Each propeller blade of a small quadcopter turns on one of these, eight to an aircraft and 1.6 million a year. The seat is a flat aluminium boss, taken as zero, with an M2 thread 2.5 mm deep whose first 0.45 mm is relieved. The blade's hub is 3.7 mm high and 6.4 mm across with a 3.0 mm bore, and must stay free to swing however firmly the piece is fitted. At full speed the blade pulls sideways with 17 N, acting about 3 mm above the boss. Owners replace broken blades themselves with one small hand tool.

A plain screw would clamp the blade, so this one has a shoulder that seats on the boss. The shoulder is 2.8 mm across and 3.9 mm long, which leaves the hub 0.2 mm of play both ways. The relief in the boss swallows the thread's run-out, so the shoulder seats fully.

At 1.6 million a year the blank is cold headed and the M2 thread rolled, with no chips and a work-hardened core. If the thread alone took the blade's pull, it would see 17 x 3 / 0.34 = 150 MPa, which cold-worked low-carbon steel bears. The seated shoulder relieves it further.

The head is 5.4 mm across and 1.2 mm high, and overlaps the hub's bore by 1.2 mm all round. A 1.5 mm hexagon socket, 1.4 mm deep, takes the owner's key.

Friction alone could let the screw work loose as the rotor shakes and the blade swings, and a lost screw lets the blade fly. So it is fitted with a weak thread locker, a dry coat on the lower 2 mm of the thread. The key still undoes it, and each spare blade needs a freshly coated screw.

The part in CadQuery (millimetres):

```python
"""Blade screw."""

import math

import cadquery as cq

HUB_H = 3.7
HUB_PLAY = 0.2
SHOULDER_D, HEAD_D, HEAD_H = 2.8, 5.4, 1.2
THREAD_D = 2
THREAD_L = 2.5                              # the lower 2 carry a dry coat of weak thread locker
SCREW_TOP = HUB_H + HUB_PLAY + HEAD_H
SOCKET_AF, SOCKET_DEPTH, DISH = 1.5, 1.4, (1.7, 0.25)


def blade_screw_profile(shank):
    """Half section (r, z) from tip to head; z = 0 where the shoulder seats on the boss."""
    under = HUB_H + HUB_PLAY
    return [(0, -THREAD_L), (shank / 2 - 0.15, -THREAD_L), (shank / 2, 0.2 - THREAD_L), (shank / 2, 0), (SHOULDER_D / 2, 0), (SHOULDER_D / 2, under), (HEAD_D / 2, under),
            (HEAD_D / 2, SCREW_TOP - 0.3), (HEAD_D / 2 - 0.3, SCREW_TOP), (DISH[0], SCREW_TOP), (DISH[0] - 0.2, SCREW_TOP - DISH[1]), (0, SCREW_TOP - DISH[1])]


screw = (
    cq.Workplane("XZ")
    .polyline(blade_screw_profile(THREAD_D))
    .close()
    .revolve(360, (0, 0, 0), (0, 1, 0))
)
socket = (
    cq.Workplane("XY", origin=(0, 0, SCREW_TOP))
    .polygon(6, SOCKET_AF / math.cos(math.pi / 6))
    .extrude(-SOCKET_DEPTH)
)

result = screw.cut(socket)
```
